A lathe chuck hangs on six of these, each drawn in by a cam in the spindle nose. Distances are from the chuck's back face.
- Cam: 25.4 mm across, its axis 23.8 mm out and 15.9 mm to one side of the stud's axis. The standard asks for a 22.2 mm stud.
- Chuck: a 22.5 mm seat 8.5 mm deep, then an M16 × 1.5 thread to 31.5 mm deep.
- Lock screw: M8, head 13 mm across, lying between 0.5 and 8.5 mm deep, 15.7 mm from the stud's axis. It must stop the stud unscrewing and be fitted after it.
- Seen from the spindle, the cam's side lies 159.5° anticlockwise from the lock screw.
- The fitter must be able to see when the depth is right.
- Pull: 15 kN, possibly at the edge of the stud.
- Coolant. 12,000 a year.

The weakest section is the 13.7 mm relief behind the thread. In plain tension 15 kN gives 102 MPa there. If the cam pulls at the stud's very edge, 11.1 mm off centre and with no help from the seat, bending adds 660 MPa. So I use 42CrMo4 hardened to 35 HRC, turned from bar and blackened against rust.

A notch of 12.7 mm radius takes the cam. It cuts to 3.2 mm from the axis and still leaves more area than the neck.

On the lock screw's side a flute of 8 mm radius, 2.4 mm deep, runs along the body. The screw's head lies in its lower end with about 0.5 mm of play, so the stud can swivel a little to meet the cam but not unscrew. The flute is long enough for the screw to be lowered in beside the stud.

A fine ring groove 6.5 mm up the body shows the depth: it is set flush with the chuck's back.

CAD program (CadQuery, mm):

```python
"""Stud. z = 0 is the body's lower end, 6.5 mm inside the chuck's back face; z points to the spindle and x to the lock screw."""

import cadquery as cq
from math import radians, sin

STUD_R = 133.35 / 2
STUD_D, STUD_BODY, STUD_SUNK, STUD_CHAMFER = 22.2, 49, 6.5, 2.5
STUD_THREAD, STUD_PITCH, STUD_THREAD_L, STUD_NECK_D, STUD_NECK_L = 16, 1.5, 21, 13.7, 3
DATUM_W, DATUM_DEPTH = 1, 0.4  # the ring on a stud that is set flush with the chuck's back
CAM_ANGLE, CAM_AT = 13.8, 23.8  # the spindle's radial cams, from their studs and from the flange
NOTCH_R, FLUTE_R, FLUTE_L = 12.7, 8, 27  # the notch takes a 1 in cam
LOCK_CBORE = 14
LOCK_ANGLE = 13.5
LOCK_OFFSET = 2 * STUD_R * sin(radians(LOCK_ANGLE / 2))

NOTCH_X, NOTCH_Z, NOTCH_TURN = -STUD_R * sin(radians(CAM_ANGLE)), STUD_SUNK + CAM_AT, CAM_ANGLE + LOCK_ANGLE / 2
FLUTE_X = LOCK_OFFSET - LOCK_CBORE / 2 + FLUTE_R

body, neck, thread = STUD_D / 2, STUD_NECK_D / 2, STUD_THREAD / 2
blank = (
    cq.Workplane("XZ")
    .polyline([(0, STUD_BODY), (body - STUD_CHAMFER, STUD_BODY), (body, STUD_BODY - STUD_CHAMFER), (body, 0), (neck, 0), (neck, -STUD_NECK_L),
               (thread, -STUD_NECK_L), (thread, STUD_PITCH - STUD_THREAD_L), (thread - STUD_PITCH, -STUD_THREAD_L), (0, -STUD_THREAD_L)])
    .close()
    .revolve(360, (0, 0, 0), (0, 1, 0))
)
datum = (
    cq.Workplane("XY", origin=(0, 0, STUD_SUNK))
    .circle(STUD_D)
    .circle(body - DATUM_DEPTH)
    .extrude(DATUM_W / 2, both=True)
)
notch = (
    cq.Workplane("XZ", origin=(NOTCH_X, 0, NOTCH_Z))
    .circle(NOTCH_R)
    .extrude(STUD_D / 2, both=True)
    .rotate((0, 0, 0), (0, 0, 1), -NOTCH_TURN)
)
flute = cq.Workplane("XY", origin=(FLUTE_X, 0, 0)).circle(FLUTE_R).extrude(FLUTE_L)
flute_end = cq.Workplane("XY", origin=(FLUTE_X, 0, FLUTE_L)).sphere(FLUTE_R)

result = blank.cut(datum).cut(notch).cut(flute).cut(flute_end)
```
